This part hangs a small camera gimbal on four rubber dampers and forms the rotor housing of its flat yaw motor. Heights run from the face where the motor's hollow shaft bolts on: 9.45 mm pilot, four M2 threads on a 15 mm circle. The dampers stand on a 46 mm square. Each has an 8.4 mm neck, 2 mm long, whose far end is at 7.5 mm.

Inside go a steel ring, 33.4 mm outside and 31.8 mm inside, and 14 magnets, each 5 mm wide and 7 mm tall, starting at 2.6 mm. The 28 mm stator turns inside them, and its tube comes down to 2.0 mm. A 38 mm disc turns above, from 7.8 mm. Its lug, 5 mm wide and 17.0 to 17.8 mm from the axis, reaches down to 6.6 mm and must be stopped just past 90° each way from midway between two dampers. A hard landing puts 41 N sideways at 60 mm. We need 1,200 a year.

Damper plate and motor housing are one piece, so there is no joint between them to align or loosen. I mill it from a 6061-T6 block: outside first, then the well. Arms 2 mm thick and 8.6 mm wide run out to 13 mm eyes, with a slot in each arm.

The well's upper bore is 33.44 mm, which leaves a glue gap round the steel ring. Below it the bore drops to 28.6 mm, and 14 seats 0.6 mm deep are cut into that step. Each seat is 5.1 mm wide and spaces one magnet, so assembly needs no jig. The steel ring rests on the teeth between them.

The floor is 1.6 mm thick. The stator's tube passes 0.4 mm above it, so the four M2 holes are countersunk to sink the heads. A track 1.2 mm deep runs round half the rim, and its ends stop the lug less than 1° past 90°. Outside the track 1 mm of wall remains.

The model, in build123d:

```python
"""Sprung plate. z = 0 is the arms' top face. The well is the yaw motor's bell: the flux ring rests on the teeth of its comb."""

import math
from build123d import *

YAW_RANGE = (-90, 90)
EDGE = 0.3  # edge breaks and lead-ins
GLUE = 0.04  # play of the bonded steel ring, added to the well's bore
CLEAR = {1.6: 1.8, 2: 2.2, 2.5: 2.7, 3: 3.2}
SINK = 2.24  # ISO 10642 head, in thread diameters
SMALL_SCREW = 2
DAMPER_REACH = 32.5  # four on a 46 mm square
DAMPER_ANGLES = (45, 135, 225, 315)
BALL_GAP = 9
FLANGE_T = 1.5
NECK_D = 8.4
PLATE_T, EYE_D = 2, 13
DAMPER_HEIGHT = 2 * (FLANGE_T + PLATE_T) + BALL_GAP
SPRUNG_TOP = DAMPER_HEIGHT - FLANGE_T
SPRUNG_ARM_W, SPRUNG_SLOT_W, SPRUNG_SLOT, SPRUNG_BLEND = 8.6, 3.4, (20, 25.6), 3.3
DRUM_D = 38
WELL_BOTTOM = 7
WELL_FLOOR = 1.6
STOP_W = 2.6
STOP_DEPTH = 1.2
LUG_ARC = 10
YAW_PILOT_D = 9.5
YAW_FLANGE_SCREW_R = 7.5
YAW_RING_D = 33.4
YAW_BASE_PAD_D = 24
YAW_TUBE_D = 16
YAW_STATOR = dict(d=28, bore=YAW_TUBE_D, yoke=18.4, tooth=2.2, stack=5, coil=1.4)
YAW_STACK_Z, YAW_MAGNET_W, YAW_MAGNET_H = 3.6, 5, 7
YAW_MAGNET_Z = YAW_STACK_Z + (YAW_STATOR["stack"] - YAW_MAGNET_H) / 2
POLES = 14
AIR_GAP = 0.3
COMB_H, COMB_PLAY, COMB_R = 0.6, 0.1, 0.8  # each magnet stands between two teeth of the well
UNDER_Z = (Align.CENTER, Align.CENTER, Align.MAX)


def polar(r, angle):
    return r * math.cos(math.radians(angle)), r * math.sin(math.radians(angle))


def rims(part, d, *heights):
    """The circular edges of diameter d about the z axis, at the given heights."""
    circles = part.edges().filter_by(GeomType.CIRCLE)
    return [e for e in circles if abs(2 * e.radius - d) < 1e-3 and math.hypot(e.arc_center.X, e.arc_center.Y) < 1e-3 and any(abs(e.arc_center.Z - z) < 1e-3 for z in heights)]


def sharp(sketch, vertex):
    """Whether two edges of the sketch meet at an angle in this vertex."""
    point = Vector(vertex)
    ways = [e.tangent_at(end) for e in sketch.edges() for end in (0, 1) if (e.position_at(end) - point).length < 1e-4]
    return len(ways) == 2 and abs(ways[0].dot(ways[1])) < 0.999


def spoke_slots(span, width):
    with BuildSketch(mode=Mode.PRIVATE) as slots:
        with PolarLocations(sum(span) / 2, 4, DAMPER_ANGLES[0]):
            SlotOverall(span[1] - span[0], width)
    return slots.sketch


def sprung_plate_outline():
    with BuildSketch(mode=Mode.PRIVATE) as outline:
        Circle(DRUM_D / 2)
        for angle in DAMPER_ANGLES[:2]:
            Rectangle(2 * DAMPER_REACH, SPRUNG_ARM_W, rotation=angle)
        with PolarLocations(DAMPER_REACH, 4, DAMPER_ANGLES[0]):
            Circle(EYE_D / 2)
        fillet([v for v in outline.vertices() if sharp(outline.sketch, v)], SPRUNG_BLEND)
    return outline.sketch


WELL_H = SPRUNG_TOP - WELL_BOTTOM
WELL_BORE, WELL_FLOOR_D = YAW_RING_D + GLUE, YAW_STATOR["d"] + 2 * AIR_GAP
FLANGE_SCREWS = [polar(YAW_FLANGE_SCREW_R, angle) for angle in (0, 90, 180, 270)]


def stop_arc(arc, width):
    """Along the well's bore, and evenly about +y."""
    with BuildSketch(mode=Mode.PRIVATE) as slot:
        with BuildLine(mode=Mode.PRIVATE):
            line = CenterArc((0, 0), YAW_RING_D / 2, 90 - arc / 2, arc)
        SlotArc(line, width)
    return slot.sketch


def stop_track():
    """The lug meets its ends just beyond the yaw range."""
    return stop_arc(YAW_RANGE[1] - YAW_RANGE[0] + LUG_ARC, STOP_W)


def yaw_magnet_seat():
    """On +x, between two teeth of the well's comb."""
    with BuildSketch(mode=Mode.PRIVATE) as seat:
        Rectangle(WELL_BORE, YAW_MAGNET_W + COMB_PLAY, align=(Align.MIN, Align.CENTER))
        Circle(WELL_BORE / 2, mode=Mode.INTERSECT)
        fillet(seat.vertices().group_by(Axis.X)[-1], COMB_R)
        Circle(YAW_BASE_PAD_D / 2, mode=Mode.SUBTRACT)
    return seat.sketch


with BuildPart() as plate:
    Cylinder(DRUM_D / 2, WELL_H, align=UNDER_Z)
    chamfer(rims(plate, DRUM_D, -WELL_H), EDGE)
    extrude(sprung_plate_outline(), amount=PLATE_T, dir=(0, 0, -1))
    Cylinder(WELL_BORE / 2, WELL_H - YAW_MAGNET_Z - COMB_H, align=UNDER_Z, mode=Mode.SUBTRACT)
    Cylinder(WELL_FLOOR_D / 2, WELL_H - WELL_FLOOR, align=UNDER_Z, mode=Mode.SUBTRACT)
    chamfer(rims(plate, WELL_BORE, 0), EDGE)
    with BuildSketch(Plane.XY.offset(YAW_MAGNET_Z - WELL_H)):
        with PolarLocations(0, POLES):
            add(yaw_magnet_seat())
    extrude(amount=COMB_H, mode=Mode.SUBTRACT)
    extrude(stop_track(), amount=STOP_DEPTH, dir=(0, 0, -1), mode=Mode.SUBTRACT)
    extrude(spoke_slots(SPRUNG_SLOT, SPRUNG_SLOT_W), amount=-PLATE_T, mode=Mode.SUBTRACT)
    with PolarLocations(DAMPER_REACH, 4, DAMPER_ANGLES[0]):
        Hole(NECK_D / 2)
    Hole(YAW_PILOT_D / 2)
    chamfer(rims(plate, YAW_PILOT_D, -WELL_H), EDGE)
    with Locations(*[(x, y, WELL_FLOOR - WELL_H) for x, y in FLANGE_SCREWS]):
        CounterSinkHole(CLEAR[SMALL_SCREW] / 2, SINK * SMALL_SCREW / 2, WELL_FLOOR, 90)

result = plate.part
```
